The lower half of a protective housing for a drone's GPS and compass board, which stands on a mast in sun and wind and must not disturb the compass. The datum is the centre of its underside, nose toward -Y. It is glued to a 34 mm disc with two holes, 2.5 mm in diameter and 1.4 mm deep, at Y = -11 and +7 mm. The board inside is 38 mm round and 1.6 mm thick, with a notch 3 mm wide and 1.5 mm deep in its edge at +Y. A lid 50 mm across meets it at a height of 7 mm, with a lip of 23.3 mm radius reaching 1.5 mm down inside. The board's lead leaves at the nose through a strain relief with a 4.4 mm neck, centred on that joint. 400 a year.

Near a compass nothing may be magnetic, and the details sit on three sides of a thin shell. PA12, printed from powder, meets both without a mould.

- **Shell:** 1.4 mm thick. A 40 mm floor flares to 50 mm over 3.5 mm of height, then rises straight to the joint at 7 mm. The inside radius of 23.6 mm gives the lid's lip 0.3 mm of play.
- **Board seat:** the floor is flat out to a radius of 19.6 mm, so the 38 mm board drops in and is glued flat.
- **Heading:** a block 2.6 mm wide stands in the board's notch. Two pegs below, 2.3 mm in diameter and 1.2 mm long, enter the disc's holes. In the right position board, housing and mast line up. But the pegs are alike, so by themselves they would also enter with the housing turned half round and 4 mm off centre, and the compass would then point backward. So a lug hangs beneath the floor at the nose, 4 mm wide and 1.2 mm deep, from Y = -17.5 to -19.5 mm: it clears the disc's edge by 0.5 mm in the right position, and stands on the disc in the wrong one, where the housing can't lie flat. The pegs taper to find their holes.
- **Lead:** half of a 4.4 mm hole is cut into the rim at the nose. The strain relief is laid in from above, and the lid closes over it.

The model, in build123d:

```python
"""Puck base."""

from build123d import *

BASE = (Align.CENTER, Align.CENTER, Align.MIN)
BOARD_T = 1.6
PILOT_PLAY, PILOT_TAPER = 0.2, 8  # of the pegs and keys that find a piece's place
PUCK_PEGS, PUCK_PEG, GPS_KEY = [(0, -11), (0, 7)], (2.3, 1.2), (3, 3)  # the board fits one way only; the pegs also enter half a turn round, 4 off centre, but there the lug stands on the disc
PUCK_LUG, PUCK_LUG_Y = (4, 2, 1.2), -18.5  # under the nose, 0.5 clear of the disc's edge
PUCK_D = 50
PUCK_FLOOR_D = 40
PUCK_BEVEL_H = 3.5
PUCK_SPLIT = 7
PUCK_WALL = 1.4
GLAND_NECK_D = 4.4


def half_section(points):
    """The face that a turned piece is revolved from, by (radius, height)."""
    return Plane.XZ * Face(Wire.make_polygon([(r, z, 0) for r, z in points]))


GPS_R = PUCK_FLOOR_D / 2 - 1

r, w = PUCK_D / 2, PUCK_WALL
with BuildPart() as base:
    revolve(half_section([(0, 0), (PUCK_FLOOR_D / 2, 0), (r, PUCK_BEVEL_H), (r, PUCK_SPLIT), (r - w, PUCK_SPLIT), (r - w, PUCK_BEVEL_H + 0.7), (PUCK_FLOOR_D / 2 - 0.4, w), (0, w)]), Axis.Z)
    with Locations(Location((0, -r, PUCK_SPLIT), (90, 0, 0))):
        Cylinder(GLAND_NECK_D / 2, 4 * w, mode=Mode.SUBTRACT)
    with BuildSketch():
        with Locations(*PUCK_PEGS):
            Circle(PUCK_PEG[0] / 2)
    extrude(amount=-PUCK_PEG[1], taper=PILOT_TAPER)
    with Locations((0, GPS_R, w)):
        Box(*[size - 2 * PILOT_PLAY for size in GPS_KEY], BOARD_T, align=BASE)
    with Locations((0, PUCK_LUG_Y, 0)):
        Box(*PUCK_LUG, align=(Align.CENTER, Align.CENTER, Align.MAX))

result = base.part
```
